A ground 25 mm push rod leaves an aluminium housing here, and this piece guides it. The rod slides at up to 240 mm/s for 5 million double strokes.

From the housing's front face, the bore is 32 mm, opened to 36 mm over the first 3.5 mm. A flat cover with a 28.5 mm hole, held by four M3 screws, closes that face. The rod's wiper has a bead behind the cover, 30 mm across and 1.2 mm deep, which needs room.

At full stroke a rubber ring on the rod, 29 mm across, strikes the piece from inside with about 1.4 kN, toward the cover. The struck face may lie up to 10 mm behind the housing's front. Yearly need: 3,000.

The piece is both a plain bearing and a stop. Acetal slides well on ground steel, and turning from rod lets bore and outside be cut in one chucking, so they run true.

- The bore is 25.1, which gives 0.1 mm of running play. The outside is 31.95 in the 32 bore.
- A collar, 35.7 across and 3.4 long, sits in the 36 mm recess behind the cover. It carries the blow forward into the cover, so the bush needs no fastener of its own. The cover's four M3 screws take the blow, 1,400 / 4 = 350 N each.
- The total length is 9 mm. A front recess of 30.6 x 1.4 takes the wiper's bead.
- The rubber bears between about 25.9 and 29 mm, on 134 mm². That is 1,400 / 134 = 10 MPa, well within acetal's strength.
- The inner end is chamfered outside by 0.5 to enter the bore.

CAD program (OpenSCAD, mm):

```openscad
// Guide bush.

$fn = 96;

bush_l = 9;
bush_d = 31.95;
bush_bore = 25.1;
bush_collar_d = 35.7;
bush_collar_l = 3.4;
bush_recess = [30.6, 1.4];  // diameter, depth

// Revolves half the section of a round piece, given as (radius, x), about the x axis.
module turned(points) {
    rotate([0, 90, 0])
        rotate_extrude()
            polygon(points);
}

module bush() {
    collar = bush_collar_l;
    recess_d = bush_recess[0];
    recess = bush_recess[1];
    r = bush_d / 2;
    bore = bush_bore / 2;

    turned([
        [recess_d / 2, 0],
        [bush_collar_d / 2, 0],
        [bush_collar_d / 2, collar],
        [r, collar],
        [r, bush_l - 0.5],
        [r - 0.5, bush_l],
        [bore + 0.4, bush_l],
        [bore, bush_l - 0.4],
        [bore, recess],
        [recess_d / 2, recess]
    ]);
}

bush();
```
